Rain gets behind the release button of our car charger, and the electrics are on the other side of the floor. Please design the seal between them. Datum: centre of a pocket in that floor, 7.6 wide, 36 high, 1.5 deep; y up, mm.

Three stems of the button slide through it by 5.5 mm. One is 2.7 wide and runs from y −4 to 2.5. The other two are 4 wide and 1.3 high, at y ±14.9. Each of those two has a 1 mm barb that is pushed through once, at assembly. The button has play in the floor's slots and its well: 0.3 mm to either side, 0.2 mm up or down. Two coil springs, 5 mm across, stand on the seal at y ±10 with 2 to 3.3 N each.

It must add little to the push, from −30 to 50 °C. We need 20,000 a year.

Silicone stays soft at −30 °C and stretches over the barbs, so I press the seal from it in a mould parted through the lips.

It is one pad, 7.8 × 36.2 × 1.5 mm, which is 0.2 mm over the pocket each way. It therefore sits tight at its edge without glue, and the springs hold it down. Under the springs the pad keeps its full thickness.

Round each stem it thins to a lip of 0.5 mm, about 1 mm wide. The holes are 0.1 mm smaller per side than the stems. A thin lip can follow a stem that sits up to 0.1 mm off centre, and it drags far less than a 1.5 mm thick hole would. Both faces are alike, so either may face outward.

The button's play, 0.3 mm sideways and 0.2 mm up or down, is more than the lips can follow: a gap of up to 0.2 mm would open beside a stem. Smaller holes would need longer lips, which the stems could drag into the floor's slots. So I ask the floor's designer for slots that guide the button within 0.05 mm each way: the outer stems' slots 4.1 mm wide, the middle stem's 6.6 mm high. That leaves the lips 0.05 mm for a stem that tilts.

I ask the button's designer to make the upper and lower faces of all three stems parallel over the 8.5 mm that pass through the seal and the floor, as the outer stems' sides already are. With a taper, the middle stem thickens by about 0.06 mm above and below over the 5.5 mm stroke, and would jam in so close a slot. The outer stems' far faces draw in by about 0.05 mm, which would use up what the lips have to spare. The seal is tight only with both the closer slots and the parallel stems. With the floor and the button as they are now, it is not tight.

The stems are greased before they are pushed through the seal. The lips have about 40 mm of edge, 0.5 mm thick and squeezed by some 10%. At a stiffness of 2 MPa they press with 40 × 0.5 × 0.1 × 2 = 4 N. Dry silicone can drag by as much, and the two springs have only 4 N left to bring the button fully back. Greased, at a friction of 0.2, the drag is about 0.8 N. I choose a PFPE grease that stays soft at −30 °C, because silicone grease swells silicone; none of that may go on the stems.

The model, in FreeCAD:

```python
"""Button seal. The pocket's centre, the brief's datum, is at x -53.5, y 12 here; z 0 is halfway through the pad."""

import math

import FreeCAD as App
import Part
from FreeCAD import Vector

DIAPHRAGM = 1.5
BUTTON_X = (-58, -49)
BUTTON_Y = (-6, 30)
WEDGE_X = (-55, -52)
WEDGE_Y = (8, 14.5)
LEG_X = (-55.5, -51.5)
LEG_Y = (-3.5, 27.5)
LIP, LIP_GRIP = 0.5, 0.1  # of the wiper seals


def about(size, middle=0):
    return middle - size / 2, middle + size / 2


def grown(span, by):
    return span[0] - by, span[1] + by


def oblong(xs, ys, z, r):
    centres = [
        (xs[1] - r, ys[1] - r),
        (xs[0] + r, ys[1] - r),
        (xs[0] + r, ys[0] + r),
        (xs[1] - r, ys[0] + r),
    ]
    arcs = [
        Part.ArcOfCircle(Part.Circle(Vector(x, y, z), Vector(0, 0, 1), r), i * math.pi / 2, (i + 1) * math.pi / 2)
        for i, (x, y) in enumerate(centres)
    ]
    edges = []
    for arc, following in zip(arcs, arcs[1:] + arcs[:1]):
        edges.append(arc.toShape())
        edges.append(Part.LineSegment(arc.EndPoint, following.StartPoint).toShape())
    return Part.Wire(edges)


def block(xs, ys, zs, r, draft):
    """The outline at the first level, narrowing toward the second."""
    inset = abs(zs[1] - zs[0]) * math.tan(math.radians(draft))
    first = oblong(xs, ys, zs[0], r)
    second = oblong(grown(xs, -inset), grown(ys, -inset), zs[1], r - inset)
    return Part.makeLoft([first, second], True, True)


def wiper(xs, ys, thick, stems):
    """A silicone pad with a thin lip round each stem that slides through it."""
    seal = Part.Face(oblong(xs, ys, -thick / 2, 1)).extrude(Vector(0, 0, thick))
    for u, v in stems:
        (x0, x1), (y0, y1) = grown(u, -LIP_GRIP), grown(v, -LIP_GRIP)
        seal = seal.cut(Part.makeBox(x1 - x0, y1 - y0, thick + 2, Vector(x0, y0, -thick / 2 - 1)))
        for side in (1, -1):
            zs = (side * thick / 2, side * LIP / 2)
            seal = seal.cut(block(grown(u, 1), grown(v, 1), zs, 0.8, 15))
    return seal


# Fills a pocket under the green button's springs. The floor must guide the stems within 0.05 mm; PFPE grease lies on them
stems = [(grown(WEDGE_X, -0.15), WEDGE_Y), *[(LEG_X, about(1.3, y)) for y in grown(LEG_Y, -0.6)]]

result = wiper(grown(BUTTON_X, -0.6), grown(BUTTON_Y, 0.1), DIAPHRAGM, stems)
Part.show(result)
```
